In a double-acting air cylinder on a robot wrist, the piston and its rod move a tool plate 8 mm; at 8 bar they push with 643 N and pull with 483 N, and the rod is exposed to coolant splashes. From the rod's free end at the extended position, the plate offers a 15 H7 seat from 0 to 2 mm and an M6 screw reaching 8 mm in; the housing has a 16.5 mm rod hole from 10 mm, a rod seal for 16 mm in a 22 mm seat, and a cylinder floor at 16.5 mm that serves as the end stop, with the air entering just above it. The 32.02 mm bore is smooth up to 30.7 mm and closed at 35 mm, the piston seal measures 32×24×3 mm, and guides outside the cylinder keep the rod straight; 800 are needed a year.

A splashed rod that runs in a lip seal has to be both stainless and hard, so I turn rod and head in one piece from 420, induction harden the rod, and grind rod and pilot.

The guides do the steering, so the head is 31.5 mm across, with 0.26 mm a side to the bore. A 14.985 mm pilot centres the rod in the plate, and its cone leads the rod through the seal.

Under the head a 25 mm collar, 1.5 mm high, lands on the floor and leaves room for the air to get in. It bears outside the rod seal's seat, on about 90 mm², so 643 N makes 7 MPa. The seal groove ends 22.6 mm from the rod's end, or 30.6 mm when retracted, still inside the smooth bore. Two 4 mm holes in the top take a pin spanner while the M6 screw is tightened.

The part in CadQuery (millimetres):

```python
"""Piston."""

import math
import cadquery as cq

PLATE_H = 12
STROKE = 8  # also the gap at rest; it is open and can pinch, so the unit works inside the cell's guard
EDGE = 0.5  # chamfer on outer edges
SEAM = 0.2  # chamfer at the mouth of the tapped hole
LEAD_IN = 0.3  # chamfer on the pilot's end; the mouth of the rod seal's seat has the same
HOUSING_Z = PLATE_H + STROKE
FLANGE_THREAD = 6
BORE_D = 32  # H8
FLOOR = 6.5
SEAL_LEAD = 30  # degrees, on edges that a seal passes
SEAL_SLOPE = math.tan(math.radians(SEAL_LEAD))
RUNNING_GAP = 0.25  # a side, round rod and head
ROD_D = 16
ROD_SEAT_D = 15  # H7, the plate's seat for the pilot
ROD_SEAT = 2
PILOT_D = ROD_SEAT_D - 0.015  # g6; it also leads the rod through its seal
ROD_LEAD = (ROD_D - PILOT_D) / 2 / SEAL_SLOPE
ROD_TAP_DEPTH = 11.5
ROD_DRILL_DEPTH = 14.5
ROD_L = HOUSING_Z + FLOOR - (PLATE_H - ROD_SEAT)
ROOT_R = 0.5  # inside corners of the hardened piston
RELIEF_W = 1.2  # grinding relief
RELIEF_D = ROD_D - 2 * ROOT_R
COLLAR_D = 25  # lands on the floor of the bore, outside the rod seal's seat
COLLAR_H = 1.5
PISTON_D = BORE_D - 2 * RUNNING_GAP
PISTON_H = 6.5
PISTON_LAND = 1.3  # under the seal
SPANNER_D = 4  # pin spanner holes
SPANNER_SPAN = 16
SPANNER_DEPTH = 3
PISTON_GROOVE_D = 24
PISTON_GROOVE_W = 3.3
PITCH = {2: 0.4, 3: 0.5, 5: 0.8, 6: 1}  # ISO metric coarse

head, top = ROD_L + COLLAR_H, ROD_L + COLLAR_H + PISTON_H
relief = ROD_L - RELIEF_W
groove = head + PISTON_LAND

piston = (
    cq.Workplane("XZ")
    .moveTo(0, 0)
    # pilot and rod
    .lineTo(PILOT_D / 2 - LEAD_IN, 0)
    .lineTo(PILOT_D / 2, LEAD_IN)
    .lineTo(PILOT_D / 2, ROD_SEAT)
    .lineTo(ROD_D / 2, ROD_SEAT + ROD_LEAD)
    # grinding relief
    .lineTo(ROD_D / 2, relief)
    .radiusArc((RELIEF_D / 2, relief + ROOT_R), ROOT_R)
    .lineTo(RELIEF_D / 2, ROD_L - ROOT_R)
    .radiusArc((ROD_D / 2, ROD_L), ROOT_R)
    # collar
    .lineTo(COLLAR_D / 2, ROD_L)
    .lineTo(COLLAR_D / 2, head - ROOT_R)
    .radiusArc((COLLAR_D / 2 + ROOT_R, head), ROOT_R)
    # head, with the seal's groove
    .lineTo(PISTON_D / 2 - EDGE, head)
    .lineTo(PISTON_D / 2, head + EDGE)
    .lineTo(PISTON_D / 2, groove)
    .lineTo(PISTON_GROOVE_D / 2 + ROOT_R, groove)
    .radiusArc((PISTON_GROOVE_D / 2, groove + ROOT_R), ROOT_R)
    .lineTo(PISTON_GROOVE_D / 2, groove + PISTON_GROOVE_W - ROOT_R)
    .radiusArc((PISTON_GROOVE_D / 2 + ROOT_R, groove + PISTON_GROOVE_W), ROOT_R)
    .lineTo(PISTON_D / 2, groove + PISTON_GROOVE_W)
    .lineTo(PISTON_D / 2, top - EDGE)
    .lineTo(PISTON_D / 2 - EDGE, top)
    .lineTo(0, top)
    .close()
    .revolve(360, (0, 0, 0), (0, 1, 0))
)

# a blind metric thread and its core hole, with a chamfered mouth
piston = (
    piston.faces("<Z")
    .workplane(origin=(0, 0, 0))
    .cboreHole(FLANGE_THREAD - PITCH[FLANGE_THREAD], FLANGE_THREAD, ROD_TAP_DEPTH, ROD_DRILL_DEPTH)
)
piston = piston.faces("<Z").edges(cq.selectors.RadiusNthSelector(0)).chamfer(SEAM)

# pin spanner holes
piston = (
    piston.faces(">Z")
    .workplane(origin=(0, 0, 0))
    .rarray(SPANNER_SPAN, 1, 2, 1)
    .hole(SPANNER_D, SPANNER_DEPTH)
)

result = piston
```
